At the tail of a spraying drone, the battery is lowered into a well from above. This part covers the frame round the well and guides the pack in. Datum: x from the centreline, y rearward, z up from the top frame plate, all in mm.

- Well: 179 wide, open to the front, with its rear edge at y 219.5. The pack measures 173 x 116.
- Frame plate: from y 104 to 272, up to ±150 wide. M3 threads can be put anywhere clear of the screw heads and the socket's foot.
- Hinge screw heads, 2.2 high, lie between x ±115 and ±143, y 125 to 152.
- Two M4 cap screw heads, 7 across and 4 high, stand on the plate at (±80, 254).
- Rear shell: behind y 207 its outer wall comes up to z 1 and meets this part's rim. Its outside runs along x ±146 to y 237, then slants to x ±89 at y 285.
- Tank: its rear wall stands at y 98, in front of this part and higher.
- Battery socket: 16 x 36, long side along y, centred at (116, 202), its top at z 27. Its foot on the plate is 9 x 57. A rubber bezel, 21 x 41, grips the socket, lies on this part and shuts the gap between them.
- A rubber flap for the socket hangs in this part by a strap 8 wide and 2 thick, at x 103.5, y 202.
- Sun, chemicals, hosing, knocks from the pack.
- 500 a year.

The pack arrives at arm's length and rarely straight, so the well's edge becomes a funnel. The inner walls lean by 16 degrees over 25 mm of height, which widens the mouth by about 7 mm per side. The outer walls lean in by 14 degrees. Both slopes also free the part from its mould.

It is a U-shaped shell in ASA, which stands sunlight, with 2.5 mm walls. Five posts stand on the plate, while the rim stays 1 mm above it, so the screws clamp posts and not thin edges. Four posts lie in mirrored pairs. The fifth is at x -114, y 212, because the socket takes up that place on the other side. Each M3 screw sits in a 6 mm well on a 4.5 mm floor.

The socket's opening is 16.6 x 36.6 mm, 0.3 mm free all round. The flap's slot is 8 x 1.8 mm, slightly tight on the 2 mm strap.

The model, in FreeCAD:

```python
"""Rear cover. z = 0 lies 445 below the top of the frame plate, which is at Z_LID; x and y are as in the brief."""

import math
import FreeCAD as App
import Part
from FreeCAD import Vector

CLEAR = {3: 3.4, 4: 4.5, 5: 5.5, 6: 6.6}
UP, DOWN = Vector(0, 0, 1), Vector(0, 0, -1)
SIDES = (1, -1)


def both(points):
    """The points and their mirror images across the centre plane."""
    return [(s * x, y) for s in SIDES for x, y in points]


PLATE_T, MID_T = 3, 4
RAIL_H = 54
Z_DECK = 326
Z_RAIL = Z_DECK + PLATE_T
Z_MID = Z_RAIL + RAIL_H
Z_REAR = Z_MID + MID_T
Z_TOP = Z_REAR + RAIL_H
Z_LID = Z_TOP + MID_T
WELL_X, WELL_Y = 89.5, (100, 219.5)  # takes a 12S 22 Ah pack, 173 x 116 in plan, with corners of R 3 or more
WALL = 2.5
BOSS_OUT, BOSS_BORE, BOSS_FLOOR = 9.6, 6, 4.5
REAR_RIM, REAR_TOP, REAR_LEAN = Z_LID + 1, 471, 14
REAR_OUTLINE = [(146, 100), (146, 237), (89, 285)]
FUNNEL_LEAN = 16
REAR_SCREWS = [*both([(131, 116), (64, 258)]), (-114, 212)]
PLUG_AT = (116, 202)
PLUG_SIZE = (16, 36)
FLAP_X = 103.5
FLAP_T = 2
FLAP_STRAP = 8


def block(x, y, z):
    """A box between the given pairs of coordinates."""
    return Part.makeBox(x[1] - x[0], y[1] - y[0], z[1] - z[0], Vector(x[0], y[0], z[0]))


def facet(a, b, lean):
    """The face through the edge a to b (anticlockwise from above) that leans inward going up."""
    edge = b - a
    out = Vector(edge.y, -edge.x, 0).normalize()
    return a, edge.cross(UP - out * math.tan(math.radians(lean))).normalize()


def faceted(faces, inset=0.0, radius=0.0):
    """The convex solid behind the faces (and their mirror images), each moved in by inset."""
    solid = block((-400, 400), (-500, 500), (0, 800))
    for point, normal in faces:
        normal = Vector(normal).normalize()
        for s in SIDES if abs(normal.x) > 1e-6 else (1,):
            n = Vector(s * normal.x, normal.y, normal.z)
            outside = block((-2000, 2000), (-2000, 2000), (0, 2000))
            outside.Placement = App.Placement(Vector(s * point.x, point.y, point.z) - n * inset, App.Rotation(UP, n))
            solid = solid.cut(outside)
    solid = solid.Solids[0]
    return solid.makeFillet(radius, solid.Edges) if radius else solid


def boss(x, y, z, height, d0, draft=0.5):
    """A drafted post that grows wider from z on."""
    r = d0 / 2
    return Part.makeCone(r, r + height * math.tan(math.radians(draft)), height, Vector(x, y, z))


def screw_wells(body, screws, skin):
    """Posts that reach from the skin down to a plate, and the wells in which their screws sit."""
    for x, y, z in screws:
        body = body.fuse(boss(x, y, z, 90, BOSS_OUT).common(skin))
        body = body.cut(boss(x, y, z + BOSS_FLOOR, 90, BOSS_BORE))
        body = body.cut(Part.makeCylinder(CLEAR[3] / 2, 10, Vector(x, y, z - 1)))
    return body.removeSplitter()


def rear_faces(lean):
    rim = [Vector(x, y, REAR_RIM) for x, y in [*REAR_OUTLINE, (-REAR_OUTLINE[-1][0], REAR_OUTLINE[-1][1])]]
    return [facet(a, b, lean) for a, b in zip(rim, rim[1:])]


def well(lean, inset):
    corners = [Vector(x, y, REAR_RIM) for x, y in ((WELL_X, 0), (WELL_X, WELL_Y[1] - 6), (WELL_X - 6, WELL_Y[1]), (-WELL_X, WELL_Y[1]))]
    return faceted([facet(a, b, -lean) for a, b in zip(corners, corners[1:])], -inset)


def rear_body(inset=0.0):
    faces = [
        *rear_faces(REAR_LEAN),
        (Vector(0, WELL_Y[0], REAR_RIM), Vector(0, -1, 0.03)),
        (Vector(0, 0, REAR_TOP), UP),
        (Vector(0, 0, REAR_RIM - 10), DOWN),
    ]
    return faceted(faces, inset, 4 - inset).cut(well(FUNNEL_LEAN, inset))


part = rear_body().cut(rear_body(WALL))
part = part.cut(block((-400, 400), (-500, 500), (0, REAR_RIM)))
part = screw_wells(part, [(x, y, Z_LID) for x, y in REAR_SCREWS], rear_body(WALL / 2))

# openings for the plug and the strap of its flap
px, py = PLUG_AT
dx, dy = PLUG_SIZE[0] / 2 + 0.3, PLUG_SIZE[1] / 2 + 0.3
depth = (REAR_TOP - WALL - 0.5, REAR_TOP)
plug = block((px - dx, px + dx), (py - dy, py + dy), depth)
plug = plug.makeFillet(5.3, [e for e in plug.Edges if e.BoundBox.ZLength > 1])
dx, dy = (FLAP_T - 0.2) / 2, FLAP_STRAP / 2
strap = block((FLAP_X - dx, FLAP_X + dx), (py - dy, py + dy), depth)
part = part.cut(plug).cut(strap)

result = part.removeSplitter()
Part.show(result)
```
